This lid shuts a drone's battery case for good, so that nobody can reach the cell. The case below is an ABS tray with side walls 1.1 mm thick. Its rim is 30.6 mm wide at the tail and 29.1 at the inner end, and the lid's place is 74.6 mm long. The roof of the drone's tunnel runs parallel to the rim, 1.3 mm above it, and the pack must slide under it freely. Inside, the cell's top lies 0.7 to 1.3 mm below the rim. A 26.4 x 13.6 mm charging board is centred 8 mm from the inner end, its top 4 mm below the rim; it must not lift when a cable is plugged in. The charger, 6.5 mm to one side, needs air, and a charge lamp near the middle of the board must be seen. Production is 200,000 a year.

Permanent closing without screws or glue points to ultrasonic welding, and that wants the same plastic on both sides: ABS on ABS. The lid is a moulded plate 1.1 mm thick, which leaves 0.2 mm under the tunnel's roof.

Under each long edge runs a pointed ridge, 0.4 mm wide and 0.3 high, on the middle of the tray's wall. The weld melts these ridges first, so the heat stays in the joint and away from the cell. Four lugs just inside the walls centre the lid while it is welded.

Four props reach down to the short sides of the board, about 3 mm from its corners. They start 0.35 mm above it and end 0.05 mm above it once the ridges have melted, so they hold the board down without pressing on it during the weld.

Three slots, 7 x 1.3 mm, let warm air out over the charger, and a tapered hole shows the lamp.

The model, in CadQuery:

```python
"""Battery lid, drawn in its welded place in the drone: z is up, the tail lies toward +y, the nose toward -y and the charger toward +x.
The case's inner end is at y = -28.05; its rim is at z = 27.8 at the tail and 27.1 at the inner end."""

import math
import cadquery as cq

FINE_DRAFT = 0.6  # on ribs, posts and bores
PLAY = 0.1  # between moulded pieces
BOND = 0.05  # gap left over the board, and at the pack's inner end
TAIL_Y = 47.7
TUNNEL_END = -28.1
TUNNEL_X = 15.5
TUNNEL_Z = (13.6, 29.1)
TUNNEL_DRAFT = 0.55
PACK_PLAY, PACK_WALL, PACK_LID = 0.2, 1.1, 1.1
WELD_RIDGE = (0.4, 0.3)  # the lid's energy directors: width, height
CELL = (25, 60, 10)
CELL_Z = 16.5
CHARGE_BOARD, CHARGE_AT, CHARGE_LAMP = (26.4, 13.6, 0.8), (0, -20, 22.4), (-0.4, -3.4)
PACK_VENTS, PACK_VENT_PITCH = (7, 1.3), 2.8
USB_X = 6.5


def tan(degrees):
    return math.tan(math.radians(degrees))


def loft(section, start, end):
    """A solid between the outlines that section gives at two values of y."""
    wires = [cq.Wire.makePolygon([cq.Vector(*p) for p in section(y)], close=True) for y in (start, end)]
    return cq.Workplane(obj=cq.Solid.makeLoft(wires, True))


def across(profile, half=60):
    """A side profile (y, z), run right across the drone."""
    return cq.Workplane("YZ").polyline(profile).close().extrude(half, both=True)


PACK_FRONT = TUNNEL_END + BOND


def pack():
    """The pack's case, drafted toward its floor."""
    def section(y):
        less = PACK_PLAY + (TAIL_Y - y) * tan(TUNNEL_DRAFT)
        x, z0, z1 = TUNNEL_X - less, TUNNEL_Z[0] + less, TUNNEL_Z[1] - less
        floor_x = x - (z1 - z0) * tan(FINE_DRAFT)
        return [(floor_x, y, z0), (x, y, z1), (-x, y, z1), (-floor_x, y, z0)]

    back, floor = TAIL_Y + 0.2, 10
    narrow = (TUNNEL_Z[1] - floor) * tan(FINE_DRAFT)
    ends = across([(PACK_FRONT + narrow, floor), (back - narrow, floor), (back, TUNNEL_Z[1]), (PACK_FRONT, TUNNEL_Z[1])])
    return loft(section, PACK_FRONT - 1, TAIL_Y + 1).intersect(ends)


def pack_vents(z):
    """Three slots in line with the charger. The tray's floor has the same three, so that air can pass through."""
    return (
        cq.Workplane("XY", origin=(USB_X, CHARGE_AT[1] + 0.5, z))
        .rarray(PACK_VENT_PITCH, 1, 3, 1)
        .slot2D(*PACK_VENTS, 90)
    )


def weld_z(y):
    return TUNNEL_Z[1] - PACK_PLAY - PACK_LID - (TAIL_Y - y) * tan(TUNNEL_DRAFT)


def lid_seat(back):
    """All above the plane on which the lid is welded."""
    return across([(-60, weld_z(-60)), (back, weld_z(back)), (back + 0.1, 35), (-60, 35)])


def energy_directors():
    """Two ridges under the lid, on the middle of the tray's side walls. The ultrasonic weld melts them flat."""
    wide, high = WELD_RIDGE

    def section(y):
        x, z = TUNNEL_X - PACK_PLAY - PACK_WALL / 2 - (TAIL_Y - y) * tan(TUNNEL_DRAFT), weld_z(y)
        return [(x, y, z - high), (x + wide, y, z + high), (x - wide, y, z + high)]

    return loft(section, PACK_FRONT + PACK_WALL / 2, TAIL_Y - 1.5 * PACK_WALL).mirror("YZ", union=True)


top = CHARGE_AT[2] + CHARGE_BOARD[2] + BOND

prop_x = CHARGE_BOARD[0] / 2 - 0.6 - 0.2
prop_root = TUNNEL_Z[1] - 1.5
board_props = (
    cq.Workplane("XY", origin=(0, CHARGE_AT[1], prop_root))
    .pushPoints([(side * prop_x, y) for side in (1, -1) for y in (-3.5, 4)])
    .rect(1.4, 1.4)
    .extrude(top - prop_root, taper=FINE_DRAFT)
)

rib_root = TUNNEL_Z[1] - 1.1
cell_ribs = (
    cq.Workplane("XY", origin=(0, 0, rib_root))
    .pushPoints([
        (side * (TUNNEL_X - PACK_PLAY - PACK_WALL - 0.7 - (TAIL_Y - y + 3) * tan(TUNNEL_DRAFT)), y)
        for side in (1, -1)
        for y in (5, 38)
    ])
    .rect(1.2, 6)
    .extrude(CELL_Z + CELL[2] + 0.05 - rib_root, taper=2)
)

# shows the charge lamp
lamp_hole = (
    cq.Workplane("XY", origin=(CHARGE_LAMP[0], CHARGE_AT[1] + CHARGE_LAMP[1], TUNNEL_Z[1]))
    .circle(2.6 / 2)
    .extrude(top - TUNNEL_Z[1], taper=2)
)

result = (
    pack()
    .intersect(lid_seat(TAIL_Y - PACK_WALL - PLAY))
    .union(energy_directors())
    .union(board_props)
    .union(cell_ribs)
    .cut(pack_vents(TUNNEL_Z[1]).extrude(-3))
    .cut(lamp_hole)
)
```
